Ten times a year we need the member that carries the bending of a drone's wing, from one outer joint through the body to the other. Take x from the aircraft's centreline.

- The wing centre and the two inner panels have a straight 30.3 mm bore for it, to be filled with adhesive. The body ends at x = ±169 mm, the panels at ±767 mm.
- At each end a bush, turned to suit your part, receives a 16 mm outer spar. Its collar butts on your end face at x = 754.4 mm.
- An M4 screw crosses the joint from below at x = ±728.4 mm and threads into the bush.

With 30 kg at 3 g, bending is 176 N m at x = 169 mm and 39 N m at the screw. Weight matters.

A round tube suits the bore and puts its metal where bending needs it. I choose 30 mm outside with a 1.5 mm wall, which leaves 0.15 mm of glue all round and a 27 mm bore for the bushes.

Its section modulus is 912 mm³, so 176 N m gives 193 MPa. In 6061-T6, yielding near 240 MPa, that margin is thin for a wing. 7075-T6 roughly doubles it at the same weight, about 0.57 kg.

- One piece, 1,509 mm long, so no joint lies in the highly loaded middle.
- It is sawn from stock tube and drilled; nothing else is needed.
- A 4.5 mm hole passes through both walls at each screw. Even with both holes in the most stressed fibres, 39 N m gives about 54 MPa there.
- The square-cut ends are the stops for the bushes.

The model, in OpenSCAD:

```openscad
// Main spar. It lies along z, which is the brief's x, with the aircraft's centreline at z = 0; the screw holes run along the program's x.

$fn = 96;
eps = 0.1;

SPAR_D = 30;
SPAR_WALL = 1.5;
SPLICE_L = 60;
SPLICE_R = 80;

SPLICE_X = 767;
SPLICE_ANGLE = 12.2984;
SPLICE_BACK = SPLICE_R * tan(SPLICE_ANGLE / 2);  // half the length of the bend
BUSH_NOSE = 4;
WING_SCREW_X = SPLICE_X - SPLICE_BACK - SPLICE_L / 2;
SPAR_END = WING_SCREW_X + SPLICE_L / 2 - BUSH_NOSE;
SCREW_HOLE_D = 4.5;

module tube(d, bore, length) {
    difference() {
        cylinder(d = d, h = length, center = true);
        cylinder(d = bore, h = length + 2 * eps, center = true);
    }
}

difference() {
    tube(SPAR_D, SPAR_D - 2 * SPAR_WALL, 2 * SPAR_END);
    for (z = [WING_SCREW_X, -WING_SCREW_X])
        translate([0, 0, z])
            rotate([0, 90, 0])
                cylinder(d = SCREW_HOLE_D, h = 2 * SPAR_D, center = true);
}
```
